This slider carries one point of an android's cheek or nose skin. A cord draws it 5 mm, and the skin brings it back.

Datum: the skin's inner face above the slider; x along the pull, z outward.

- It runs in a slot 11 mm long and 6.0 mm wide, which is open below z = −6.6, on a steel pin of 1.5 mm at y = −1.1, z = −4.9.
- The 0.45 mm cord pulls toward +x at y = 1.25, z = −4.9, and ends here in a knot.
- The skin's stud plugs in from above, its disc resting at z = −0.6. Its stem is 2.9 mm thick and 2.8 mm long, and is held by an O-ring (2 mm bore, 1 mm cord) centred 1.3 mm below the disc.
- Cord pull: 51 N for a moment against the end stop.
- It must not jam, though skin and cord pull off the pin's line.
- 120 a year.

A slot of 11 mm and a travel of 5 mm fix the length at 6 mm. The width of 5.6 mm leaves 0.2 mm on each side, and the pin has a 1.7 mm hole.

The skin pulls about 5 mm above the pin. A slider 6 mm long jams there only if friction exceeds 6 / (2 × 5) = 0.6, well above greased steel on resin. The cord, 2.35 mm beside the pin, is milder.

The stud's socket is a 3.1 mm bore, 2.9 mm deep, with a 4.1 mm groove for the O-ring. The walls beside the groove are 0.75 mm, and 0.55 mm is left between the socket's floor and the pin's hole. The thinnest place is the rim of the socket's mouth, about 0.35 mm at the sides. The cord runs through a 0.8 mm hole, and its knot sits in a 1.7 mm recess in the far face, clear of the end wall. The top edges are chamfered by 0.7 mm under the moving skin.

An inner groove in so small a block suits resin printing, socket up. The pin's hole is drilled afterwards.

CAD program (build123d, mm):

```python
"""Shoe."""

import math
from build123d import *

TUBE = 1.6
CORD_HOLE = 0.8
GUIDE_GRIP = 1.6
SHOE_LONG = 6
SHOE_WIDE = 5.6
SHOE_TOP = -0.6
GUIDE_DEEP = 6.6
RAIL_Y = -1.1
CORD_Y = 1.25
RAIL_Z = -4.9
RAIL_D = 1.5
STEM_D = 2.9
STEM_LONG = 2.8
SNAP_AT = -1.3
SNAP_ROOT = 4.1
SNAP_WIDE = 1.2
SOCKET_D = STEM_D + 0.2
SOCKET_DEEP = STEM_LONG + 0.1
X, Y, Z = Vector(1, 0, 0), Vector(0, 1, 0), Vector(0, 0, 1)
CUT = Mode.SUBTRACT


def corners(size, at=(0, 0)):
    return [(at[0] + a * size[0] / 2, at[1] + b * size[1] / 2) for a, b in ((-1, -1), (1, -1), (1, 1), (-1, 1))]


def outline(points, radius=0, sharp=()):
    """A polygon with rounded corners, but for those listed as sharp."""
    face = Face(Wire.make_polygon(points))
    face = face if face.normal_at().Z > 0 else Face(Wire.make_polygon(points[::-1]))
    return face.fillet_2d(radius, [v for v in face.vertices() if all(math.dist((v.X, v.Y), p) > 0.01 for p in sharp)]) if radius else face


def disc(u, v, d):
    return Face(Wire.make_circle(d / 2, Plane((u, v, 0))))


def prism(face, axis, start, end, mode=Mode.ADD):
    """Extrudes a sketch along x (drawn in y, z), y (in x, z) or z (in x, y)."""
    plane, way = {"x": (Plane.YZ, X), "y": (Plane.XZ, Y), "z": (Plane.XY, Z)}[axis]
    return extrude(Pos(way * start) * (plane * face), end - start, dir=way, mode=mode)


def bosses(points, d, axis, start, end, mode=Mode.ADD):
    for point in points:
        prism(disc(*point, d), axis, start, end, mode)


def holes(points, d, axis, start, end):
    bosses(points, d, axis, start, end, CUT)


def stud_socket(place, lead_in=0.2):
    """The room for a stud's stem and its O-ring."""
    low, high = SNAP_AT - SNAP_WIDE / 2, SNAP_AT + SNAP_WIDE / 2
    steps = [(0, -SOCKET_DEEP), (SOCKET_D, -SOCKET_DEEP), (SOCKET_D, low), (SNAP_ROOT, low), (SNAP_ROOT, high), (SOCKET_D, high), (SOCKET_D, -lead_in),
             (SOCKET_D + 0.6, 0.3 - lead_in), (SOCKET_D + 0.6, 3), (0, 3)]
    return place * Solid.revolve(Plane.XZ * outline([(d / 2, z) for d, z in steps]), 360, Axis.Z)


with BuildPart() as part:
    prism(outline(corners((SHOE_LONG, SHOE_WIDE))), "z", -GUIDE_DEEP, SHOE_TOP)
    chamfer(part.edges().group_by(Axis.Z)[-1], 0.7)
    holes([(RAIL_Y, RAIL_Z)], RAIL_D + 0.2, "x", -SHOE_LONG, SHOE_LONG)
    holes([(CORD_Y, RAIL_Z)], CORD_HOLE, "x", -SHOE_LONG, SHOE_LONG)
    holes([(CORD_Y, RAIL_Z)], TUBE + 0.1, "x", -SHOE_LONG, GUIDE_GRIP - SHOE_LONG / 2)  # seat of the cord's knot
    add(stud_socket(Pos(0, 0, SHOE_TOP)), mode=CUT)

result = part.part
```
